Please design the lid for a hand opening in the side of a robot's cast column, next to its motor. Fitters open it now and then; otherwise it keeps flour dust and fingers out.

The opening is 112 mm square with corners of radius 26. Round it lies a flat seat, 152 mm square with corners of radius 14. Four M6 threads, 12 deep, stand at ±62 mm both ways from the middle. The column turns at up to 105°/s, and nothing presses on the lid except a hand or a cloth. It stands in a dry bakery hall. Number needed: 300 a year.

The lid only has to stay flat and stay on, so it is a plain plate of 2 mm DC01, laser-cut and powder coated. No bend is needed, because the seat is flat and supports it all round.

It measures 150 mm square, 1 mm inside the seat on each side, and repeats the seat's 14 mm corners, so no edge stands out to catch a sleeve. It overlaps the opening by 19 mm a side. Four 7 mm holes at ±62 mm take the M6 screws, with 1 mm of play for the drilled pattern in the casting.

The model, in CadQuery:

```python
"""Hatch."""

import cadquery as cq

HATCH_SCREWS = [(dy, dz) for dy in (-62, 62) for dz in (-62, 62)]
SHEET_T = 2

result = (
    cq.Workplane("XY")
    .rect(150, 150)
    .extrude(SHEET_T)
    .edges("|Z")
    .fillet(14)
    .pushPoints(HATCH_SCREWS)
    .circle(7 / 2)
    .cutThruAll()
)
```
